Each switch in a sealed gas tank is turned from outside through a short shaft that ends in a cast resin rotor, 44 mm across. From the rear face of the 10 mm thick driving fork, which has a hexagon of 19 mm, the shaft runs in a needle bearing for 25 mm from 28 to 44 mm and in a twin-lip gas seal from 44 to 56 mm; the resin begins at 70.3 mm, and the first 12 kV blade lies at 151 mm. It turns 90° against about 14 N m of friction, with 55 N m allowed for shocks, enters bearing and seal from inside the tank, fork end first, must keep the gas in for life, and is needed 840 times a year.

Needles want a hard race and the seal wants a smooth one that never rusts. Stainless 440C gives both: the 25 mm journal is hardened to 58 HRC under bearing and seal, then ground.

Both ends are hexagons of 19 mm. Their turned corners measure 21.4 mm, so the front one passes the seal without touching it, and a taper then opens the lips. The front hexagon is 0.04 mm oversize. An M10 thread in its end takes the screw that draws the fork on.

The rear hexagon keys the stub in the resin, and a groove 5 mm wide stops it pulling out. At the groove's 16 mm core, 55 N m gives 16 x 55,000 / (π x 16³) = 68 MPa.

The stub ends at 110 mm, which leaves 41 mm to the first live blade. It is turned from bar, and the hexagons are milled.

CAD program (build123d, mm):

```python
"""Rotor stub, along y from the fork into the tank. The rear face of the fork is at y = 200."""

from functools import cache
from math import dist, radians, tan
from build123d import *

TIGHT = 0.04
PITCH = {5: 0.8, 6: 1, 8: 1.25, 10: 1.5, 12: 1.75, 16: 2, 20: 1.5}
CHEEK_Y = (270, 750)
END_PLAY = 0.3
JOURNAL_D = 25
STUB_END = CHEEK_Y[0] + 40
STUB_GROOVE = (CHEEK_Y[0] + 18, CHEEK_Y[0] + 23, 16)
NOSE_AF = 19
FORK_Y = (190, 200)
STUB_THREAD = (10, FORK_Y[0], FORK_Y[0] + 15)
WAYS = {"X": (1, 0, 0), "Y": (0, 1, 0), "Z": (0, 0, 1)}
CUT = Mode.SUBTRACT


def across(axis, at):
    """The sketch plane square to an axis. Its coordinates are y, z for X; x, z for Y; x, y for Z."""
    return {"X": Plane.YZ.offset(at), "Y": Plane.XZ.offset(-at), "Z": Plane.XY.offset(at)}[axis]


def outline(corners):
    """A sketch through corners (a, b) or (a, b, radius)."""
    with BuildSketch() as sketch:
        with BuildLine():
            Polyline(*[c[:2] for c in corners], close=True)
        make_face()
        for radius in sorted({c[2] for c in corners if len(c) > 2}):
            spots = [c[:2] for c in corners if c[2:] == (radius,)]
            fillet([v for v in sketch.vertices() if any(dist((v.X, v.Y), s) < 1e-4 for s in spots)], radius)
    return sketch.sketch


def pull(sketch, axis, start, end, mode=Mode.ADD):
    """Extrudes a sketch along an axis."""
    extrude(across(axis, start) * sketch, amount=end - start, dir=WAYS[axis], mode=mode)


def turned(axis, profile, mode=Mode.ADD):
    """Revolves a profile of (radius, place along the axis) about Y or Z."""
    plane, about = {"Y": (Plane.XY, Axis.Y), "Z": (Plane.XZ, Axis.Z)}[axis]
    revolve(plane * outline(profile), about, mode=mode)


def tapped_hole(axis, d, mouth, end):
    """A blind thread on the axis, drilled three pitches deeper."""
    pitch, way = PITCH[d], 1 if end > mouth else -1
    core, floor = round(d - pitch, 1) / 2, end + way * 3 * pitch
    turned(axis, [(0, mouth), (d / 2, mouth), (d / 2, end), (core, end), (core, floor), (0, floor + way * core / tan(radians(59)))], CUT)


def hexagon_seat(af, tip, shoulder):
    """The turned profile under a hexagon: a lead-in, and a diameter that just breaks its corners."""
    corner = round(0.565 * af, 1)
    return [(af / 2 - 0.5, tip), (corner, tip + (1 if shoulder > tip else -1)), (corner, shoulder)]


def flats(af, *span):
    """Cuts a hexagon on a shaft along y, with its corners on x."""
    with BuildSketch(mode=Mode.PRIVATE) as chips:
        Circle(af)
        RegularPolygon(af / 2, 6, major_radius=False, mode=CUT)
    pull(chips.sketch, "Y", *sorted(span), CUT)


def sealed_journal(start, stock):
    """The profile of the ground journal under needle bearing and seal, with a lead-in for the seal's lips."""
    r = JOURNAL_D / 2
    return [(r - 0.6, start), (r + stock, start + 4 * (0.6 + stock)), (r + stock, CHEEK_Y[0] + END_PLAY)]


@cache
def make_rotor_stub(stock=0):
    """Hexagon and groove key it in the resin of the rotor. A screw in its end draws the fork on."""
    root, (front, back, core) = CHEEK_Y[0] + END_PLAY, STUB_GROOVE
    with BuildPart() as part:
        turned("Y", [(0, FORK_Y[0]), *hexagon_seat(NOSE_AF, *FORK_Y), *sealed_journal(FORK_Y[1], stock), *hexagon_seat(NOSE_AF, STUB_END, root)[::-1], (0, STUB_END)])
        turned("Y", [(core / 2, front), (core, front), (core, back), (core / 2, back)], CUT)
        flats(NOSE_AF + TIGHT, *FORK_Y)
        flats(NOSE_AF, root, STUB_END)
        tapped_hole("Y", *STUB_THREAD)
    return part.part


result = make_rotor_stub()
```
